Below each lift motor of a survey drone, a housing must hold the motor's controller and a position lamp, and let cooling air through. Its origin is where the motor's axis meets the supporting arm's; y points outward along the arm. The upper housing meets it at arm height, on an outline from y = -74 to 51 and 76 mm wide, with screws at (0, 41) and (±23, -42). The arm is 30 mm across, and the motor's holder 34 mm between y = -66 and -33. That holder has a flat underside 4 mm above the axis, with an M3 thread at y = 24. The controller is 22 x 44 x 11 mm and sheds some 20 W in hover; the lamp is 20 mm across and shines down. Rain gets in from above. Plan for 480 a year.

Cooling decides the layout. Air arrives from above, so the floor has one large oval outlet of 44 x 46 mm, and the controller lies over it on two narrow bars. Air then passes both its faces, and most of the rain runs out round it. The outlet's lip stands 2.8 mm above the floor's inside, and unbroken it would dam the rest in front of the outlet and behind it. So four notches 4 mm wide cut the lip down to the floor: two at each end, 8 mm either side of the middle.

The lamp sits in a ring in the middle of the outlet, on a 3 mm spine. About 1,100 mm² stays open round them. Silicone holds the lamp in its ring and the controller on its bars, and is cut to change them.

I sinter the shell from PA12 with 1.2 mm walls; bars, ring and bosses grow in the same piece. The floor is 19 mm below the axis. The controller's top reaches the axis, 4 mm under the motor's holder.

One 8.6 mm boss rises to the holder and takes the M3 bolt that carries the housing. Three 7 mm bosses take the screws into the upper half. A tapered neck closes round the arm as far as y = -88. Over the back end of the motor's holder its wall thins to 0.9 mm.

CAD program (CadQuery, mm):

```python
"""Pod bottom."""

import math
import cadquery as cq

PLAY = 0.3
ARM_D = 30
MOUNT_D = 34
MOUNT_BACK = -66
MOUNT_WALL = -33
PLATFORM, POD_SCREW_Y = (4, 9), 24  # underside and top
POD_ROWS = [(-19, 26, 46, 20), (-14, 40, 62, 30), (-5, 50, 73, 37), (5, 50, 72, 38), (18, 42, 55, 36.5), (31, 34, 35, 34)]  # z, ahead, behind, half width
POD_NECK, POD_WALL, POD_SCREWS, POD_LAMP_D = [(-88, 33), (-52, 38), (-42, 36)], 1.2, [(0, 41), (-23, -42), (23, -42)], 20  # neck: y, diameter
POD_OUTLET, ESC_Y, ESC_Z, ESC_BARS = (44, 46), -4, -11, (-19, 11)  # the controller lies on two bars over the oval air outlet


def cos(angle):
    return math.cos(math.radians(angle))


def sin(angle):
    return math.sin(math.radians(angle))


def between(rows, x):
    """The row at x, on smooth curves through the given rows."""
    k = max([0] + [i for i in range(len(rows) - 1) if rows[i][0] <= x])

    def slopes(i):
        a, b, c = rows[max(i - 1, 0)], rows[i], rows[min(i + 1, len(rows) - 1)]
        if a is b or b is c:
            return [(q - p) / (c[0] - a[0]) for p, q in zip(a, c)]
        u, v = b[0] - a[0], c[0] - b[0]
        return [((q - p) / u * v + (r - q) / v * u) / (u + v) for p, q, r in zip(a, b, c)]

    h = rows[k + 1][0] - rows[k][0]
    t = (x - rows[k][0]) / h
    return [(1 + 2 * t) * (1 - t) ** 2 * a + t * (1 - t) ** 2 * h * p + t * t * (3 - 2 * t) * b + t * t * (t - 1) * h * q
            for a, b, p, q in zip(rows[k], rows[k + 1], slopes(k), slopes(k + 1))][1:]


def stations(first, last, step=25):
    count = max(round((last - first) / step), 3)
    return [first + (last - first) * k / count for k in range(count + 1)]


def pod_section(z, ahead, behind, half):
    points = [(half * sin(a), (ahead - behind) / 2 * cos(a) ** 2 + (ahead + behind) / 2 * cos(a), z) for a in range(0, 360, 30)]
    return cq.Wire.assembleEdges([cq.Edge.makeSpline([cq.Vector(*p) for p in points], periodic=True, parameters=list(range(13)))])


def pod_solid(inset=0):
    """The pod's outside, or what lies so far under it; the wall is thicker at the rim of the floor."""
    def row(z):
        wall = 1.5 * inset if z < POD_ROWS[1][0] else inset
        return [size - wall * math.hypot(1, above - below) for size, above, below in zip(*(between(POD_ROWS, z + step) for step in (0, 0.5, -0.5)))]

    sections = [pod_section(z, *row(z)) for z in stations(POD_ROWS[0][0] + inset, POD_ROWS[-1][0] - inset, 7)]
    return cq.Workplane(obj=cq.Solid.makeLoft(sections))


def pod_shell():
    neck = (
        cq.Workplane("XY")
        .polyline([(0, POD_NECK[0][0]), *[(d / 2, y) for y, d in POD_NECK], (0, POD_NECK[-1][0])])
        .close()
        .revolve(360, (0, 0, 0), (0, 1, 0))
    )
    wall = cq.Workplane("XZ", origin=(0, MOUNT_WALL, 0))
    arm = wall.circle((ARM_D + 0.2) / 2).extrude(MOUNT_WALL + 100)
    mount = wall.circle((MOUNT_D + 0.2) / 2).extrude(MOUNT_WALL - MOUNT_BACK + 0.2)
    return pod_solid().union(neck).cut(pod_solid(POD_WALL)).cut(arm).cut(mount)


within = pod_solid(POD_WALL / 2)


def pod_bosses(spots, d, low, high):
    return cq.Workplane("XY", origin=(0, 0, low)).pushPoints(spots).circle(d / 2).extrude(high - low).intersect(within)


floor, (across, along) = POD_ROWS[0][0], (size / 2 for size in POD_OUTLET)

# notches at both ends drain the floor, which the shell closes under them
notches = cq.Workplane("XY", origin=(0, 0, floor + 1)).pushPoints([(-8, 0), (8, 0)]).rect(4, 80).extrude(-floor - 1)
lip = (
    cq.Workplane("XY", origin=(0, ESC_Y, floor))
    .ellipse(across + POD_WALL, along + POD_WALL)
    .extrude(4)
    .cut(notches)
    .intersect(within)
)

bars = (
    cq.Workplane("XY", origin=(0, 0, ESC_Z - 3))
    .pushPoints([(0, y) for y in ESC_BARS])
    .rect(80, 4)
    .extrude(3)
    .intersect(within)
)

# cooling air and rain leave here
outlet = cq.Workplane("XY", origin=(0, ESC_Y, floor - 1)).ellipse(across, along).extrude(6)

# the lamp's ring on a spine
lamp_plane = cq.Workplane("XY", origin=(0, ESC_Y, floor + 1))
lamp = (
    lamp_plane.rect(3, 2 * along + 1).extrude(3)
    .union(lamp_plane.circle(POD_LAMP_D / 2 + 1.5).extrude(3))
    .cut(lamp_plane.circle((POD_LAMP_D + PLAY) / 2).extrude(3))
)

lower_half = cq.Workplane("XY").box(200, 200, 50, centered=(True, True, False)).translate((0, 0, -50))
bottom = (
    pod_shell()
    .intersect(lower_half)
    .union(lip)
    .cut(outlet)
    .union(lamp)
    .union(bars)
    .union(pod_bosses(POD_SCREWS, 7, floor, 0))
    .union(pod_bosses([(0, POD_SCREW_Y)], 8.6, floor, PLATFORM[0]))
)

screws = cq.Workplane("XY", origin=(0, 0, -3))
bottom = (
    bottom
    .cut(screws.pushPoints(POD_SCREWS).circle(1.2).extrude(4))
    .cut(screws.pushPoints(POD_SCREWS).circle(2.4).extrude(-20))
)

platform_screw = cq.Workplane("XY", origin=(0, POD_SCREW_Y, PLATFORM[0] - 3))
bottom = (
    bottom
    .cut(platform_screw.circle(1.7).extrude(4))
    .cut(platform_screw.circle(3.2).extrude(-30))
)

result = bottom
```
